The sheet-steel hood of a small battery vehicle has its front right corner cut off at 45 degrees. This part fills the opening and lets warm air out of the electrical space behind it.

Points on the outer faces are x rearward from the nose, y to the right of the centreline and z above the deck, in mm.

- Lower edge: (0, 230, 0) to (120, 350, 0).
- The hood's upright nose and side end at z 55, at (0, 230) and (120, 350).
- Above that, its sloping front and its side lead to the hood's flat top at (176, 302, 245) and (224, 350, 245).
- The hood is 2 mm steel, and the joint must look like one skin once painted.
- Air: at least 60 cm² of opening, none that a hand can pass.
- 200 a year, without press tools.

Between those points lie two flat faces, an upright band and a panel that leans back 21 degrees from it. So this is one blank with a single fold at z 55, and the other edges meet the hood as open corners for a TIG weld that can be ground smooth.

I use 2 mm DC01, the hood's own thickness, so the weld doesn't burn through one side first.

Pressed louvres would need a tool. Plain slots come free with the laser's outline cut: four of them across the leaning panel, each about 19 mm wide along the slope and 47 mm apart in height. They stay 16 mm, measured level, from the panel's sides and shorten towards the top as it narrows, from about 133 to 48 mm. Together they open some 70 cm².

The slots let in a finger and splashed water, which I accept for indoor use. But they keep out a hand. ISO 13857 reckons that an arm can pass a slot over 20 mm wide and 65 mm long; the lower three are longer than that, so their width decides. With VENT_H at 18 it is 19.3 mm. At 21 the slots would open some 80 cm², but they would be 22.5 mm wide, 2.5 mm too much.

The part in OpenSCAD (millimetres):

```openscad
// Right hood corner. Here x = 0 lies 772 mm behind the nose, so x is the brief's less 772; y and z are the brief's.

$fn = 96;
eps = 0.01;

HALF = 350;
NOSE = -772;
CORNER = 120;
SKIN = 2;
COVER_H = 245;
BAND_H = 55;
BROW = -596;
BROW_CORNER = 48;
VENTS = 4;
VENT_FOOT = 8;
VENT_H = 18;  // along the slope a vent is 19.3 wide; over 20, an arm could pass
VENT_PITCH = 47;
VENT_MARGIN = 16;
CORNER_R = 4;
WELD_GAP = 0.1;

// The slope leans back from the band by this much
rise = COVER_H - BAND_H;
run = (BROW - NOSE - CORNER + BROW_CORNER) / sqrt(2);
lean = atan(run / rise);

// Outer face of the slope, drawn flat: x along the fold, y up the slope
front = [0, 0];
back = [CORNER * sqrt(2), 0];
brow = [(BROW - NOSE + CORNER - BROW_CORNER) / sqrt(2), norm([run, rise])];
shoulder = brow + [BROW_CORNER * sqrt(2), 0];

// Outward normals of the slope and of the hood panels beside it
slope_normal = [-rise / sqrt(2), rise / sqrt(2), run];
side_normal = [0, 1, 0];
top_normal = [0, 0, 1];
nose_normal = [-rise, 0, BROW - NOSE];

function unit(v) = v / norm(v);
function angle_between(a, b) = acos(unit(a) * unit(b));

// Setback of an open corner for a weld
function open_corner(angle) = SKIN * tan(angle / 2) + WELD_GAP;

// Moves each edge of a counterclockwise ring inward by its own setback
function inset(ring, backs) =
    let (n = len(ring))
    [for (i = [0 : n - 1])
        let (j = (i + n - 1) % n,
             a = unit(ring[i] - ring[j]),
             b = unit(ring[(i + 1) % n] - ring[i]))
        ring[i] + (b * backs[j] - a * backs[i]) / cross(a, b)];

// Sheet of thickness SKIN, bent at an inside radius of SKIN
fold = 2 * SKIN * tan(lean / 2);

slope_ring = [front, back, shoulder, brow];
slope_backs = [
    fold,
    open_corner(angle_between(slope_normal, side_normal)),
    open_corner(angle_between(slope_normal, top_normal)),
    open_corner(angle_between(slope_normal, nose_normal))
];
slope_flat = inset(slope_ring, slope_backs);
round_centre = inset(slope_ring, [for (b = slope_backs) b + CORNER_R])[2];

band_flat = inset(
    [front - [0, BAND_H], back - [0, BAND_H], back, front],
    [0, open_corner(45), fold, open_corner(45)]
);

module vent(k) {
    low = (VENT_FOOT + k * VENT_PITCH) / rise;
    high = low + VENT_H / rise;
    along = [VENT_MARGIN, 0];
    polygon([
        front + (brow - front) * low + along,
        back + (shoulder - back) * low - along,
        back + (shoulder - back) * high - along,
        front + (brow - front) * high + along
    ]);
}

module slope() {
    rotate([90 + lean, 0, 0])
        linear_extrude(SKIN)
            difference() {
                hull() {
                    polygon([slope_flat[0], slope_flat[1], slope_flat[3]]);
                    translate(round_centre) circle(CORNER_R);
                }
                for (k = [0 : VENTS - 1]) vent(k);
            }
}

module band() {
    rotate([90, 0, 0])
        linear_extrude(SKIN)
            polygon(band_flat);
}

// The ends of the bend reach into both panels by eps
module bend() {
    steps = 8;
    start = max(slope_flat[0][0], band_flat[3][0]);
    end = min(slope_flat[1][0], band_flat[2][0]);
    tip = eps * [-sin(lean), cos(lean)];
    outer = 2 * SKIN;
    translate([start, -outer, -fold])
        rotate([90, 0, 90])
            linear_extrude(end - start)
                polygon(concat(
                    [[outer, -eps]],
                    [for (i = [0 : steps]) outer * [cos(lean * i / steps), sin(lean * i / steps)]],
                    [outer * [cos(lean), sin(lean)] + tip],
                    [SKIN * [cos(lean), sin(lean)] + tip],
                    [for (i = [steps : -1 : 0]) SKIN * [cos(lean * i / steps), sin(lean * i / steps)]],
                    [[SKIN, -eps]]
                ));
}

translate([NOSE, HALF - CORNER, BAND_H])
    rotate([0, 0, 45])
        union() {
            slope();
            band();
            bend();
        }
```
